At the top of a yard vehicle's mast, a beam lies on an upright post and runs on to the rear, where it carries a fabric canopy. Weight and wind load the beam with 400 N, up or down, 220 mm behind the post's rear face, and the inside corner between that face and the beam's underside needs stiffening. The post is 50 mm wide and the beam 40 mm, both box tubes with 4 mm corner radii on the same centre line. It stands outdoors, and 50 are built a year.

The corner would otherwise carry 400 × 0.22 = 88 N m through its weld alone, back and forth with every gust. A strut across it turns that into push and pull.

I set its feet 125 mm from the corner both ways, so it stands at 45 degrees and both mitres are the same cut. Its line passes 88 mm from the corner, which makes the force about 1 kN, under 4 N/mm² in the section.

Strength doesn't choose the size, then; the weld does. A 30 × 30 × 2.5 mm box tube in S235 just fits on the 32 mm flat of the beam, so that its foot doesn't hang over the rounded corners. Both ends are welded shut, so a 4.5 mm hole in one side wall lets hot air out. Left open, it would let in rain, which would stand some 70 mm deep in the lower end and rust it from inside. So I have the hole closed with sealant once the brace is welded, painted and dry inside.

The model, in build123d:

```python
"""Mast brace, drawn upright: z runs along it from the middle of its foot on the post, and x points away from the corner.

MAST_BRACE gives the middles of its two feet on the vehicle, where y points to the rear and z up.
"""

from build123d import *

X = Vector(1, 0, 0)
Y = Vector(0, 1, 0)
Z = Vector(0, 0, 1)
UPWARD = (Align.CENTER, Align.CENTER, Align.MIN)
CUT = Mode.SUBTRACT
BRACE = (30, 30, 2.5)
TUBE_R = 4
VENT = 4.5  # closed with sealant after welding and painting
FRONT_MEMBER_Y = 420
MID_MEMBER_Y = 755
MAST_X = -185
MAST_YS = (FRONT_MEMBER_Y, MID_MEMBER_Y)
MAST_TOP = 1575


def facing(at, way, x=None):
    """The place at a point whose z points that way."""
    way = Vector(way).normalized()
    x = Vector(x or (Y if abs(way.X) > 0.9 else X))
    return Plane(at, x_dir=x - way * x.dot(way), z_dir=way).location


def outline(points):
    """A face from (u, v) or (u, v, corner radius) points."""
    with BuildSketch(mode=Mode.PRIVATE) as sketch:
        Polygon(*[tuple(p)[:2] for p in points], align=None)
        for u, v, radius in (p for p in points if isinstance(p, tuple) and len(p) > 2 and p[2]):
            fillet(sketch.vertices().sort_by_distance((u, v, 0))[0], radius)
    face = sketch.sketch_local.face()
    return face if face.normal_at().Z > 0 else -face


def rounded_box(w, h, radius, at=(0, 0)):
    return outline([(Vector(at).X + u * w / 2, Vector(at).Y + v * h / 2, radius) for u, v in ((-1, -1), (1, -1), (1, 1), (-1, 1))])


def prism(face, plane, height, mode=Mode.ADD):
    extrude(plane * (face if isinstance(face, Face) else outline(face)), height, dir=plane.z_dir, mode=mode)


def rods(points, way, d, length, mode=Mode.ADD):
    with Locations(*[facing(p, way) for p in points]):
        Cylinder(d / 2, length, align=UPWARD, mode=mode)


def tube(start, way, length, section, mitres=(0, 0), vent=True):
    """A sawn box tube; a mitre leans the cut toward its width."""
    w, h, wall = section
    plane = Plane(facing(start, way))
    hollow = rounded_box(w, h, TUBE_R).cut(rounded_box(w - 2 * wall, h - 2 * wall, max(TUBE_R - wall, 0))).face()
    extra = w * any(mitres)
    prism(hollow, plane.offset(-extra), length + 2 * extra)
    for angle, at, keep in zip(mitres, (0, length), (Keep.TOP, Keep.BOTTOM)):
        if extra:
            split(bisect_by=Plane(plane.location * Pos(0, 0, at) * Rot(0, -angle, 0)), keep=keep)
    if vent:
        rods([plane.from_local_coords((0, 0, length * 0.45))], plane.y_dir * (-1 if plane.y_dir.Z > 0 else 1), VENT, h, CUT)


MAST_BRACE = (Vector(MAST_X, MAST_YS[1] + 15, MAST_TOP - 125), Vector(MAST_X, MAST_YS[1] + 140, MAST_TOP))


def brace(ends, into):
    """Spans an inside corner; into is the normal of the face at its start."""
    angle = (ends[1] - ends[0]).get_angle(into)
    tube((0, 0, 0), Z, (ends[1] - ends[0]).length, BRACE, (-angle, 90 - angle))


with BuildPart() as part:
    brace(MAST_BRACE, Y)

result = part.part
```
